- Turns a gripper's finger crank from a sliding rack.
- Datum: the crank's pivot axis; angles are measured from the crank's arm.
- Rack: bronze, module 1.25, 20° teeth, pitch line 22.5 mm from the axis. As the crank swings 47°, the point of mesh moves from 140° to 187°.
- Crank: aluminium, with a slot 10.1 mm wide that is open round the hub and runs 15 mm along the arm. Hub radius 7.4 mm, arm 11 mm wide.
- A 7 mm bush passes through at the axis, and a 4 mm pin crosses the slot at 11 mm along the arm.
- Tooth force: 600 N peak, either way. Greased, closed room.
- Needed: 6,000 a year.

Only 47° of swing is used, so a full wheel would waste room. A fan from 135° to 195° keeps six whole teeth of a 36-tooth gear, which has the 22.5 mm pitch radius.

It is 10 mm thick and fills the crank's slot. A tooth then bears about 600 / (10 × 1.25 × 0.38) = 126 MPa in bending. 42CrMo4 takes that easily and runs well on bronze. The blank is milled, the teeth are hobbed, and nickel guards against rust.

Torque is 600 × 22.5 = 13.5 N m. A tail along the arm meets the pin at 11 mm, which pushes with 1,230 N, or 31 MPa on the hole's wall. That hole is 4.03 mm: the bush centres the sector, and a tight pin would fight it. Radii of 2.2 mm join fan and tail to the hub.

The model, in FreeCAD:

```python
"""Sector."""

import math
import FreeCAD as App
import Part
from FreeCAD import Vector

SLIP = 0.015
MODULE, SECTOR_TEETH, SECTOR_SPAN, SECTOR_W, BACKLASH = 1.25, 36, (135, 195), 10, 0.08  # the span is measured from the crank's arm
TAIL_L, TAIL_PIN_X, TAIL_PIN_D = 15, 11, 4  # the sector's tail, pinned in the crank
TAIL_HOLE = TAIL_PIN_D + 2 * SLIP  # the bush centres the sector; the pin is tight only in the crank's cheeks
PALM_X = 38
CRANK_AT = (30.6, 66)
EYE_R = 5.5
HUB_R = PALM_X - CRANK_AT[0]
BUSH_D = 7
SECTOR_R = MODULE * SECTOR_TEETH / 2


def polar(r, angle):
    return Vector(r * math.cos(math.radians(angle)), r * math.sin(math.radians(angle)), 0)


def gear_outline(teeth):
    """Involute teeth of 20 degrees; one stands on +x."""
    pitch, pressure = MODULE * teeth / 2, math.radians(20)
    base, root, tip = pitch * math.cos(pressure), pitch - 1.25 * MODULE, pitch + MODULE

    def half(r):
        a = math.acos(min(base / r, 1))
        return math.degrees((math.pi * MODULE / 2 - BACKLASH) / (2 * pitch) + math.tan(pressure) - pressure - math.tan(a) + a)

    edges = []
    for k in range(teeth):
        a = k * 360 / teeth
        edges += [
            Part.LineSegment(polar(root, a - half(base)), polar(base, a - half(base))).toShape(),
            Part.Arc(*[polar(r, a - half(r)) for r in (base, pitch, tip)]).toShape(),
            Part.LineSegment(polar(tip, a - half(tip)), polar(tip, a + half(tip))).toShape(),
            Part.Arc(*[polar(r, a + half(r)) for r in (tip, pitch, base)]).toShape(),
            Part.LineSegment(polar(base, a + half(base)), polar(root, a + half(base))).toShape(),
            Part.LineSegment(polar(root, a + half(base)), polar(root, a + 360 / teeth - half(base))).toShape(),
        ]
    return Part.Face(Part.Wire(edges))


def sector_blank():
    """A fan for the teeth, on a hub and tail that fill the crank's slot."""
    reach = 2 * (SECTOR_R + MODULE)  # well past the tips of the teeth
    corners = [Vector(0, 0, 0), polar(reach, SECTOR_SPAN[0]), polar(reach, SECTOR_SPAN[1]), Vector(0, 0, 0)]
    fan = Part.Face(Part.makePolygon(corners)).extrude(Vector(0, 0, SECTOR_W))
    hub = Part.makeCylinder(HUB_R, SECTOR_W)
    tail = Part.makeBox(TAIL_L - 0.1, 2 * EYE_R, SECTOR_W, Vector(0, -EYE_R, 0))
    blank = hub.fuse(tail).fuse(fan).removeSplitter()
    corner_edges = [
        e for e in blank.Edges
        if e.BoundBox.ZLength > SECTOR_W / 2 and math.hypot(e.CenterOfMass.x, e.CenterOfMass.y) < HUB_R + 0.1
    ]
    return blank.makeFillet(2.2, corner_edges)


part = gear_outline(SECTOR_TEETH).extrude(Vector(0, 0, SECTOR_W)).common(sector_blank())
part = part.cut(Part.makeCylinder(BUSH_D / 2, SECTOR_W + 2, Vector(0, 0, -1)))
part = part.cut(Part.makeCylinder(TAIL_HOLE / 2, SECTOR_W + 2, Vector(TAIL_PIN_X, 0, -1)))

result = part.translated(Vector(0, 0, -SECTOR_W / 2))
Part.show(result)
```
